Robot builders set their own bodies, up to 80 kg, on this platform; 1,500 a year are needed. Datum is the robot's turning centre (x right, y forward, mm): four posts with M6 threads stand below at (±135.5; −147, 169), and the bodies bring M3 screws at (±208; −109, 0, 109), (±155, 224), (±60, −216), (0, −225) and M4 screws at (±189, ±178), (±180, ±212), (±152, −224), (±193, −163). An electronics plate lands with M4 screws at (±180, ±60), a button box at (−6.5, 180) and (103.5, 180), and cable clips with M5 at (−23, −112) and M4 at (−46.5, 112); cables come up from a duct 58 × 54 mm at (0, −182), a hand reaches down into it to pull the battery's disconnect key, and nothing may pass x ±232 or a radius of 330.

The plate spans 271 mm between posts across the robot and 316 mm along it. With 785 N on a line midway along the longer span, a strip as wide as the posts' spacing across the robot, 271 mm, sees 6 × 785 × 316 / 4 / (271 × 25) = 55 MPa at 5 mm thick. Aluminium 6061-T6 carries that with a wide margin, weighs a third of steel, and gives M3 and M4 screws enough thread without inserts.

It is laser cut, then drilled, tapped and countersunk in a jig, and anodised because it stays in sight. The outline is 429 × 464 mm, just wide enough to keep metal round the outermost M3 holes, with stepped corners that stay within 300 mm of the centre.

The four post screws are countersunk, so a body can lie flat on top. A window of 124 × 46 mm over the duct passes the cables and a hand; its corners are rounded at 12 mm. Two small ports near the front edge and six plain holes complete it.

The part in build123d (millimetres):

```python
"""Payload plate. z = 0 is the floor under the robot."""

from build123d import *

RIGHT = (1, 0, 0)
FORE = (0, 1, 0)
DOWN = (0, 0, -1)
UP = (0, 0, 1)
SIDES = (-1, 1)
CLEAR = {2: 2.4, 3: 3.4, 4: 4.5, 5: 5.5, 6: 6.6}  # ISO 273 clearance holes
SUNK = 2.24  # ISO 10642 head, in diameters


def paired(points):
    """The points of the right side, and their mirror images before them."""
    return [(side * p[0], *p[1:]) for side in SIDES for p in points]


def grid(x, y, dx, dy):
    return [(x + i * dx, y + j * dy) for i in SIDES for j in SIDES]


POSTS = paired([(135.5, -147), (135.5, 169)])
PLATE_LOW = 269
PLATE_TOP = 274
PLATE_EDGE = [(214, 150, 1), (205, 150, 2), (205, 174, 2), (212, 174, 1), (211, 198, 3), (195, 219, 3), (193, 225, 3), (185, 232, 3)]  # one quarter
PLATE_HALF, PLATE_PORT, PLATE_PORT_AT = 214.5, (14, 8), (72, 213)  # two ports at its front edge, each with a round notch inboard
PAYLOAD_M3 = paired([(208, -109), (208, 0), (208, 109), (155, 224), (60, -216)]) + [(0, -225)]  # the eleven for the upper body
PAYLOAD_M4 = paired([(189, -178), (189, 178), (180, -212), (180, 212), (152, -224), (193, -163)])
SUB_SCREWS = grid(0, 0, 180, 60)
PC_X = 48.5
KEYS_W = 90
KEYS_SCREWS = [(PC_X + side * (KEYS_W / 2 + 10), 180) for side in SIDES]
HARNESS_X = -37.4
HARNESS_CLIP, HARNESS_CLIP_AT = (13, 1.4, 12, 5, 14.5), (HARNESS_X, -112)  # bore, band's thickness and width, screw, and its distance from the bore
LEAD_CLIP, LEAD_CLIP_AT = (7, 1.2, 10, 4, 11.5), (-58, 112)


def outline(points):
    """A polygon; a third number rounds that corner."""
    with BuildSketch() as shape:
        Polygon(*[p[:2] for p in points], align=None)
        for x, y, *radius in points:
            if radius:
                fillet(shape.vertices().sort_by_distance((x, y, 0))[0], radius[0])
    return shape.sketch


def symmetric(half):
    """An outline from its right half."""
    return outline(half + [(-p[0], *p[1:]) for p in reversed(half)])


def oblong(u0, u1, v0, v1, radius=0):
    with BuildSketch() as shape:
        with Locations(((u0 + u1) / 2, (v0 + v1) / 2)):
            if not radius:
                Rectangle(abs(u1 - u0), abs(v1 - v0))
            elif 2 * radius < abs(v1 - v0) - 0.01:
                RectangleRounded(abs(u1 - u0), abs(v1 - v0), radius)
            else:
                SlotOverall(abs(u1 - u0), abs(v1 - v0))
    return shape.sketch


def centred(width, height, radius=0, u=0, v=0):
    return oblong(u - width / 2, u + width / 2, v - height / 2, v + height / 2, radius)


def discs(points, d):
    with BuildSketch() as shape:
        with Locations(*points):
            Circle(d / 2)
    return shape.sketch


def at(point, way=UP):
    """The place of a piece whose z axis points that way."""
    return Location(Plane(origin=point, x_dir=FORE if abs(way[0]) > 0.9 else RIGHT, z_dir=way))


def on_z(points, z):
    return [(x, y, z) for x, y in points]


def moved(points, du, dv=0):
    return [(u + du, v + dv) for u, v in points]


def turned(profile):
    """A solid of revolution about z from its (radius, z) corners."""
    with BuildPart() as solid:
        with BuildSketch(Plane.XZ):
            add(outline(profile))
        revolve(axis=Axis.Z)
    return solid.part


def drill(points, way, d, depth, sink=0):
    """Holes in the piece that is being built; sink is the mouth of a 90 degree countersink."""
    mouth = [(sink / 2, 0), (d / 2, (sink - d) / 2)] if sink else [(d / 2, 0)]
    tool = turned([(0, 0), *mouth, (d / 2, depth), (0, depth)])
    add([tool.moved(at(p, way)) for p in points], mode=Mode.SUBTRACT)


def countersink(points, way, thread, depth, hole=None):
    drill(points, way, hole or CLEAR[thread], depth, SUNK * thread)


def clip_screw(clip, place):
    return place[0] + clip[4], place[1]


t = PLATE_TOP - PLATE_LOW
with BuildPart() as plate:
    with BuildSketch(Plane.XY.offset(PLATE_LOW)):
        add(symmetric([*[(x, -y, r) for x, y, r in reversed(PLATE_EDGE)], (PLATE_HALF, -100), (PLATE_HALF, 100), *PLATE_EDGE]))
        add(oblong(-62, 62, -208, -162, 12), mode=Mode.SUBTRACT)
        add([centred(*PLATE_PORT, 1, *place) for place in paired([PLATE_PORT_AT])], mode=Mode.SUBTRACT)
        add([centred(PLATE_PORT[0], 4, 2, *place) for place in paired(moved([PLATE_PORT_AT], -4))], mode=Mode.SUBTRACT)
        add([discs(paired([(175, -84)]), 9), discs(paired([(171, -142), (180, -153)]), 8)], mode=Mode.SUBTRACT)
    extrude(amount=t)
    countersink(on_z(POSTS, PLATE_TOP), DOWN, 6, t)
    drill(on_z(PAYLOAD_M3, PLATE_TOP), DOWN, 3, t)
    drill(on_z(PAYLOAD_M4 + SUB_SCREWS + KEYS_SCREWS, PLATE_TOP), DOWN, 4, t)
    for clip, place in ((HARNESS_CLIP, HARNESS_CLIP_AT), (LEAD_CLIP, LEAD_CLIP_AT)):
        drill(on_z([clip_screw(clip, place)], PLATE_TOP), DOWN, clip[3], t)

result = plate.part
```
